Please design the spring that carries a test rover's hub inside its metal tread band. Each wheel has 32, equally spaced; we need 256 a year.

Measure from the wheel's axis and middle plane, with angles from the radius at which the spring is rooted. Two side rings, 4 mm thick, have inner faces 116 mm apart. Each has a round-ended slot, 4.8 wide, from radius 70.6 to 82.4, its centreline 2.15 mm clockwise of that radius. In the outer ring a 3 mm slit, flush with the slot's anticlockwise side, opens it to the rim at radius 86. The spring slides in there along the axle, and a cover then shuts the slots.

The band's inside radius is 161.5. Its 3.1 mm rivet holes lie at 29.9° anticlockwise, ±22.5 mm from the middle plane at one spring and ±45 at the next.

A wheel carries 191 N, must yield at least 8 mm and turns at up to 80 rpm in dry sand.

Every turn of the wheel bends this spring, so I want a long, thin blade of strong material. I use 0.3 mm hard-rolled 301 strip, laser-cut, folded and rolled. Nothing is welded, since heat would soften it.

The blade curves through 84.5° on a 64 mm radius, about 94 mm of length. A 64 × 56 window takes out almost half its width and softens it.

The root folds back on itself to 4.6 mm, which leaves 0.1 mm on each side in the slots. It is 123.6 mm wide and reaches into both rings; the rest is 115.6 mm and runs between them. Small chamfers lead the root in. The rings hold the spring only at these ends, so cracks can start from a sharp inside corner where the root steps in to the blade. Each of the two corners therefore has a round relief of 1 mm radius, cut into the blade's edge so that it stays clear of the ring.

A heel of 20 mm radius meets the band on a tangent, 13 mm before the rivets. The load passes there, so most of the bending stays away from the holes. The foot has all four holes, so one spring fits every place. Yield and fatigue life need a drum test.

CAD program (CadQuery, mm):

```python
"""Wheel leaf. The folded root stands out at both edges and sits in the rings' slots; the heel bears on the band, which keeps the bending away from the rivets."""

import math
import cadquery as cq

SIDES = (-1, 1)


def polar(r, angle, centre=(0, 0)):
    return centre[0] + r * math.cos(math.radians(angle)), centre[1] + r * math.sin(math.radians(angle))


WHEEL_D = 330
WHEEL_W = 135
RING_T = 4
RING_SPAN = 116
LEAF_T = 0.3
LEAF_ROOT = 73
LEAF_LEG = 7
LEAF_FOLD = 2
LEAF_RISE = 84
LEAF_LEAD_IN = 1.5
LEAF_RELIEF_R, LEAF_RELIEF_IN = 1, 0.65  # radius, and how far its middle lies from both sides of the corner between root and blade
LEAF_R, HEEL_R, LEAF_LAND, LEAF_FOOT, LEAF_RIVETS_AT = 64, 20, 0.5, 19, 13
LEAF_W = RING_SPAN - 0.4
LEAF_WINDOW, LEAF_WINDOW_AT = (64, 56, 20), 42  # chord, width and corner radius; degrees up the blade
BAND_T = 0.5
GROUSER_H = 3
BAND_R = WHEEL_D / 2 - GROUSER_H
LEAF_REACH = BAND_R - BAND_T - LEAF_T / 2


def leaf_sweep():
    """The degrees through which a blade bends, and the bearing of its heel, which meets the band on a tangent."""
    centre, throw = math.hypot(LEAF_RISE, LEAF_R), math.hypot(LEAF_R - HEEL_R, LEAF_LAND)
    toward = math.degrees(math.atan2(LEAF_R, LEAF_RISE) - math.acos(((LEAF_REACH - HEEL_R) ** 2 - centre ** 2 - throw ** 2) / (2 * centre * throw)))
    x, y = polar(throw, toward, (LEAF_RISE, LEAF_R))
    return 90 + toward - math.degrees(math.asin(LEAF_LAND / throw)), math.degrees(math.atan2(y, x))


LEAF_SWEEP, HEEL_ANGLE = leaf_sweep()
FOOT_ANGLE = HEEL_ANGLE + math.degrees(LEAF_RIVETS_AT / LEAF_REACH)
LEAF_PATH = [LEAF_LEG, (LEAF_FOLD, -180), LEAF_RISE - LEAF_ROOT, (LEAF_R - LEAF_T / 2, LEAF_SWEEP), LEAF_LAND, (HEEL_R - LEAF_T / 2, 90 + HEEL_ANGLE - LEAF_SWEEP), LEAF_LAND,
             (BAND_R - 12, math.degrees(LEAF_FOOT / (BAND_R - 12)))]
LEAF_STRIP = (LEAF_PATH, LEAF_T, (LEAF_ROOT + LEAF_LEG, -2 * LEAF_FOLD - LEAF_T), 180)
TILES_ACROSS = 6
TILE_W = WHEEL_W / TILES_ACROSS
RIVET_HOLE = 3.1
FOOT_LANES = (2 * TILE_W, TILE_W)


def strip_marks(path, t, start, heading):
    """Points and headings on the middle line of a bent strip, leg by leg."""
    at, marks = start, []
    for leg in path:
        if isinstance(leg, tuple):
            hand = math.copysign(90, leg[1])
            centre = polar(leg[0] + t / 2, heading + hand, at)
            marks.append([(polar(leg[0] + t / 2, heading - hand + f * leg[1], centre), heading + f * leg[1]) for f in (0, 0.5, 1)])
        else:
            marks.append([(at, heading), (polar(leg, heading, at), heading)])
        at, heading = marks[-1][-1]
    return marks


def strip(path, t, start, heading):
    marks = strip_marks(path, t, start, heading)
    there = [[polar(t / 2, a + 90, p) for p, a in mark] for mark in marks]
    back = [[polar(t / 2, a - 90, p) for p, a in reversed(mark)] for mark in reversed(marks)]
    profile = cq.Workplane("XY").moveTo(*there[0][0])
    for leg in there + [[there[-1][-1], back[0][0]]] + back:
        profile = profile.lineTo(*leg[1]) if len(leg) == 2 else profile.threePointArc(leg[1], leg[2])
    return profile.close()


tab, end = LEAF_ROOT + LEAF_LEG, LEAF_W / 2 + RING_T
leaf = strip(*LEAF_STRIP).extrude(end, both=True)

for s in SIDES:
    edge = [(tab - LEAF_LEAD_IN, end), (tab, end - LEAF_LEAD_IN), (tab, LEAF_W / 2), (WHEEL_D, LEAF_W / 2), (WHEEL_D, end)]
    leaf = leaf.cut(cq.Workplane("XZ").polyline([(x, s * z) for x, z in edge]).close().extrude(WHEEL_D, both=True))

blade = cq.Plane(origin=(LEAF_RISE, LEAF_R, 0), xDir=(*polar(1, LEAF_WINDOW_AT), 0), normal=(*polar(1, LEAF_WINDOW_AT - 90), 0))
chord, width, corner = LEAF_WINDOW
window = cq.Sketch().rect(chord, width).vertices().fillet(corner)
leaf = leaf.cut(cq.Workplane(blade).placeSketch(window).extrude(LEAF_R + 1))

foot = cq.Plane(origin=(*polar(BAND_R - 2, FOOT_ANGLE), 0), xDir=(0, 0, 1), normal=(*polar(1, FOOT_ANGLE), 0))
leaf = leaf.cut(
    cq.Workplane(foot)
    .pushPoints([(s * lane, 0) for lane in FOOT_LANES for s in SIDES])
    .circle(RIVET_HOLE / 2)
    .extrude(4)
)

# Round reliefs against cracks; they pass through the blade only, not the folded leg
leaf = leaf.cut(
    cq.Workplane("XZ")
    .pushPoints([(tab + LEAF_RELIEF_IN, s * (LEAF_W / 2 - LEAF_RELIEF_IN)) for s in SIDES])
    .circle(LEAF_RELIEF_R)
    .extrude(1, both=True)
)

result = leaf
```
